Two parallel rollers in a hand-cranked kitchen cutter must turn at equal speed in opposite directions, and a pair of these, one on each, couples them: 80,000 a year. Taking the shaft's shoulder as datum, the seat is 7.92 mm across with a flat 2.96 mm from its axis and a small radius at the shoulder, and a circlip leaves 8.15 mm of length; the shoulder stands 0.05 to 0.3 mm proud of a steel plate with a 10 mm hole, against which an endways pull on the crank must be borne. The shafts are 17 mm apart, bearing play can bring them 0.12 mm closer, and a jam puts 2 N m through the mesh at up to 80 rpm, in a trace of grease behind a cover.

Equal gears at 17 mm centres need module times teeth to be 17. Module 1 with 17 teeth does it at 20° without undercut. The tooth load is 2000 / 8.5 = 235 N, and over a 7 mm face the root sees 235 / (7 × 0.30) = 112 MPa. Sintered steel takes that, and at 80,000 a year pressing the teeth and the flatted bore in one stroke is far cheaper than cutting them.

Backlash is 0.2 mm. The bearings can close the centres by 0.12 mm and the gears' slip fits by another 0.08 mm, which uses 2 × 0.20 × tan 20° = 0.15 mm and leaves 0.05 mm for errors in the teeth.

A hub 1 mm high and 13 mm across bears on the plate round its 10 mm hole and keeps the teeth off it. The hub's side has 10° of draft to leave the die. The bore is 8 mm with its flat at 3 mm, a slip fit, and a 0.3 mm relief at the hub face clears the shoulder's radius.

The part in FreeCAD (millimetres):

```python
"""Gear. z = 0 is the face at the circlip; the hub's face, at z = GEAR_W, meets the shaft's shoulder."""

from math import acos, cos, hypot, pi, radians, sin, sqrt, tan

import FreeCAD as App
import Part
from FreeCAD import Vector

MODULE, TEETH, PRESSURE_ANGLE, BACKLASH = 1, 17, 20, 0.2
GEAR_W, GEAR_BORE, GEAR_FLAT = 8, 8, 3
HUB_D, HUB_H, HUB_DRAFT = 13, 1, 10  # the thrust face, which keeps the teeth off the plate
GEAR_RELIEF_D, GEAR_RELIEF_H = 8.4, 0.3  # clears the radius at the seat's shoulder


def gear_teeth(height):
    pitch_r = MODULE * TEETH / 2
    base_r, root_r, tip_r = pitch_r * cos(radians(PRESSURE_ANGLE)), pitch_r - 1.25 * MODULE, pitch_r + MODULE

    def polar(r, tooth):
        """The point at radius r on the centre line of a tooth; tooth 0 points along -x."""
        angle = pi + 2 * pi * tooth / TEETH
        return Vector(r * cos(angle), r * sin(angle), 0)

    def flank(r, side, tooth):
        """The point of an involute flank at radius r."""
        at_r, at_pitch = acos(base_r / max(r, base_r)), radians(PRESSURE_ANGLE)
        half = (pi * MODULE - BACKLASH) / (4 * pitch_r) + tan(at_pitch) - at_pitch - tan(at_r) + at_r
        return polar(r, tooth + side * half * TEETH / (2 * pi))

    def involute(points):
        curve = Part.BSplineCurve()
        curve.interpolate(points)
        return curve

    radii = [base_r + (tip_r - base_r) * (k / 5) ** 2 for k in range(6)]
    curves = []
    for tooth in range(TEETH):
        curves += [
            Part.LineSegment(flank(root_r, -1, tooth), flank(base_r, -1, tooth)),
            involute([flank(r, -1, tooth) for r in radii]),
            Part.Arc(flank(tip_r, -1, tooth), polar(tip_r, tooth), flank(tip_r, 1, tooth)),
            involute([flank(r, 1, tooth) for r in reversed(radii)]),
            Part.LineSegment(flank(base_r, 1, tooth), flank(root_r, 1, tooth)),
            Part.Arc(flank(root_r, 1, tooth), polar(root_r, tooth + 0.5), flank(root_r, -1, tooth + 1)),
        ]
    wheel = Part.Face(Part.Wire([c.toShape() for c in curves])).extrude(Vector(0, 0, height))
    roots = [
        e
        for e in wheel.Edges
        if e.BoundBox.ZLength > height / 2 and hypot(e.CenterOfMass.x, e.CenterOfMass.y) < root_r + 0.01
    ]
    return wheel.makeFillet(0.3 * MODULE, roots)


def flatted(d, flat, height):
    x = sqrt((d / 2) ** 2 - flat**2)
    start, end = Vector(-x, flat, 0), Vector(x, flat, 0)
    arc = Part.Arc(start, Vector(0, -d / 2, 0), end)
    wire = Part.Wire([arc.toShape(), Part.LineSegment(end, start).toShape()])
    return Part.Face(wire).extrude(Vector(0, 0, height))


hub = Part.makeCone(
    HUB_D / 2 + HUB_H * tan(radians(HUB_DRAFT)), HUB_D / 2, HUB_H, Vector(0, 0, GEAR_W - HUB_H)
)
relief = Part.makeCone(
    GEAR_RELIEF_D / 2,
    GEAR_RELIEF_D / 2 + GEAR_RELIEF_H,
    GEAR_RELIEF_H,
    Vector(0, 0, GEAR_W - GEAR_RELIEF_H),
)

result = (
    gear_teeth(GEAR_W - HUB_H)
    .fuse(hub)
    .cut(flatted(GEAR_BORE, GEAR_FLAT, GEAR_W))
    .cut(relief)
)
Part.show(result)
```
